Job: join the forearm bar of an orthosis to its elbow link, at a sideways angle set once at fitting in 10° steps.

Datum: the cross axis x of the knuckle; y toward the hand, z toward the skin; x = 0 midway across the 24 mm wide link.

- The link's half boss, 15 mm across, fills x < 0. Its face has 36 radial teeth with 60° grooves, pitch plane at x = 0, one groove along +y.
- A shoulder screw enters from +x: shoulder 6 × 10 mm, head 10 mm across and 4.5 high, M5 thread in the link. The shoulder's end sits in a 6.03 mm bore in the link, 3.8 mm deep from x = 0. Nothing may stand past x = 12.
- Forearm bar: 15.9 × 4 mm, end at y = 11.2 with its corners rounded 2.5 mm, skin face at z = 7.5, M4 screws from below at y = 16 and 26. It bends toward the skin from y = 31.
- The angle turns 15° each way without the bosses touching the shoulders.
- Loads: 5 N m about x; 50 N along x at y = 221.
- Worn daily, with sweat. 300 a year.

Teeth carry the 5 N m by shape, so the screw mainly has to stop the joint from tipping. The side load gives 50 × 221 = 11 N m over a tooth band reaching 5 mm from the axis, so 2.2 kN of clamping.

I mill the part from tempered 420 stainless. The half boss is 15 mm across. Its 36 teeth sit half a pitch from the link's and end in blunt ridges with no flat, so tip cannot rest on tip. A shoulder 8.5 mm from the axis leaves 1 mm round the link's boss as it turns.

The screw runs in a 6.03 mm hole that centres both halves. A 10.5 mm counterbore, 4.5 mm deep, takes its head flush with the side.

Behind the boss the block is 8 mm thick. The bar lies in a channel 16 mm wide and 4 mm deep, with 2.5 mm corners for the cutter. A 5 mm radius blends boss into block.

CAD program (CadQuery, mm):

```python
"""Bracket. The origin lies on the elbow's axis: x and y run against the brief's, z runs with it, and the knuckle's axis is at y = -29, z = 7.5."""

import math
import cadquery as cq

LINK_W = 24
LINK_TOP = 15
LINK_T = 8
EDGE_R = 1
LEAD_IN = 0.3
LINK_UNDER = LINK_TOP - LINK_T
POCKET_R = 2.5
KNUCKLE_Y = -29
BOSS_D = 15
KNUCKLE_Z = LINK_TOP - BOSS_D / 2
BOSS_BLEND = 5
SHOULDER = 8.5  # from the knuckle's axis
TEETH, TOOTH_ANGLE, RIDGE_ANGLE, RIDGE_DROP = 36, 60, 90, 0.12
TOOTH_TIP, TOOTH_PLAY, TOOTH_RELIEF, TOOTH_BAND = 0.5, 0.02, 0.8, 10
GROOVE_FROM, GROOVE_TO = 2.5, 9.5  # radii
TOOTH_SLOPE = math.pi / TEETH / 2 / math.tan(math.radians(TOOTH_ANGLE / 2))
SHANK_HOLE = 6.03
KNUCKLE_BORE = 10.5
BRACKET_END = -60
CHANNEL_START = -40
LOWER_BAR_SCREWS = (-45, -55)
SHANK_K = 4.5  # head height
CHANNEL_W = 16
BAR_T = 4
M4_CLEAR = 4.3


def knuckle_profile(end):
    """Seen along the knuckle's axis: the boss, and the block that runs from it to y = end."""
    toward = math.copysign(1, end - KNUCKLE_Y)
    drop = KNUCKLE_Z - LINK_UNDER + BOSS_BLEND
    reach = math.sqrt((BOSS_D / 2 + BOSS_BLEND) ** 2 - drop**2)
    share = BOSS_D / (BOSS_D + 2 * BOSS_BLEND)
    return (
        cq.Workplane("YZ")
        .moveTo(end, LINK_UNDER)
        .lineTo(KNUCKLE_Y + toward * reach, LINK_UNDER)
        .tangentArcPoint((KNUCKLE_Y + toward * share * reach, KNUCKLE_Z - share * drop), relative=False)
        .threePointArc((KNUCKLE_Y - toward * BOSS_D / 2, KNUCKLE_Z), (KNUCKLE_Y, LINK_TOP))
        .lineTo(end, LINK_TOP)
        .close()
    )


def tooth_face(side):
    """The pitch plane of the teeth on the half that lies on this side of x = 0: z looks out of the metal, and x toward the boss's free end."""
    return cq.Plane(origin=(0, KNUCKLE_Y, KNUCKLE_Z), xDir=(0, -side, 0), normal=(-side, 0, 0))


def groove_angles(side):
    """Half a pitch apart on the two halves."""
    return [(k + (side < 0) / 2) * 360 / TEETH for k in range(TEETH)]


def groove_root(radius):
    return -TOOTH_SLOPE * radius - TOOTH_PLAY


def ridge_root(radius):
    """The apex, in the groove, of the blunter vee whose faces form the ridges on both sides."""
    return TOOTH_SLOPE * radius - RIDGE_DROP - radius * math.tan(math.pi / TEETH) / math.tan(math.radians(RIDGE_ANGLE / 2))


def groove_section(radius):
    """Flanks, and the ridges' faces up to just past their crests."""
    flank, ridge = (math.tan(math.radians(angle / 2)) for angle in (TOOTH_ANGLE, RIDGE_ANGLE))
    knee = (ridge * ridge_root(radius) - flank * groove_root(radius)) / (ridge - flank)
    crest = radius * math.tan(math.pi / TEETH) + TOOTH_PLAY
    half = [(flank * (knee - groove_root(radius)), knee), (crest, ridge_root(radius) + crest / ridge), (crest, 2 * TOOTH_TIP)]
    return [(0, groove_root(radius)), *half, *[(-y, z) for y, z in half[::-1]]]


def half_lap(side):
    """What is cut away to leave one half of the knuckle and its teeth."""
    groove = (
        cq.Workplane("YZ", origin=(GROOVE_FROM, 0, 0))
        .polyline(groove_section(GROOVE_FROM))
        .close()
        .workplane(offset=GROOVE_TO - GROOVE_FROM)
        .polyline(groove_section(GROOVE_TO))
        .close()
        .loft(ruled=True)
        .val()
    )
    base = cq.Workplane("XY", origin=(0, 0, -TOOTH_RELIEF))
    teeth = base.box(TOOTH_BAND, 2 * BOSS_D, TOOTH_RELIEF + TOOTH_TIP, centered=(True, True, False))
    for first in (0, 1):
        grooves = [groove.moved(cq.Location((0, 0, 0), (0, 0, 1), angle)) for angle in groove_angles(side)[first::2]]
        teeth = teeth.cut(cq.Compound.makeCompound(grooves))
    lap = (
        cq.Workplane("XY", origin=(-SHOULDER, 0, -TOOTH_RELIEF))
        .box(2 * BOSS_D, 2 * BOSS_D, LINK_W, centered=(False, True, False))
        .cut(teeth)
    )
    return cq.Workplane(obj=lap.val().moved(cq.Location(tooth_face(side))))


def bracket_channel():
    return (
        cq.Workplane("XY", origin=(0, CHANNEL_START - CHANNEL_W, LINK_TOP - BAR_T))
        .rect(CHANNEL_W, 2 * CHANNEL_W)
        .extrude(2 * BAR_T)
        .edges("|Z")
        .fillet(POCKET_R)
    )


bracket = (
    cq.Workplane("XY", origin=(0, BRACKET_END, 0))
    .box(LINK_W, KNUCKLE_Y + BOSS_D - BRACKET_END, LINK_TOP, centered=(True, False, False))
    .edges("|Y and >Z")
    .fillet(EDGE_R)
    .intersect(knuckle_profile(BRACKET_END).extrude(LINK_W, both=True))
    .cut(bracket_channel())
)

# lead-in around the channel's mouth
bracket = bracket.edges(
    cq.selectors.BoxSelector(
        (-CHANNEL_W / 2 - 1, BRACKET_END - 1, LINK_TOP - 0.1),
        (CHANNEL_W / 2 + 1, CHANNEL_START + 1, LINK_TOP + 0.1),
        boundingbox=True,
    )
).chamfer(LEAD_IN)

bracket = (
    bracket.copyWorkplane(cq.Workplane("XY", origin=(0, 0, LINK_TOP)))
    .pushPoints([(0, y) for y in LOWER_BAR_SCREWS])
    .hole(M4_CLEAR)
    .cut(half_lap(-1))
)

shank_face = cq.Plane(origin=(-LINK_W / 2, KNUCKLE_Y, KNUCKLE_Z), xDir=(0, 1, 0), normal=(-1, 0, 0))
bracket = (
    bracket.copyWorkplane(cq.Workplane(shank_face))
    .pushPoints([(0, 0)])
    .cboreHole(SHANK_HOLE, KNUCKLE_BORE, SHANK_K)
)

result = bracket
```
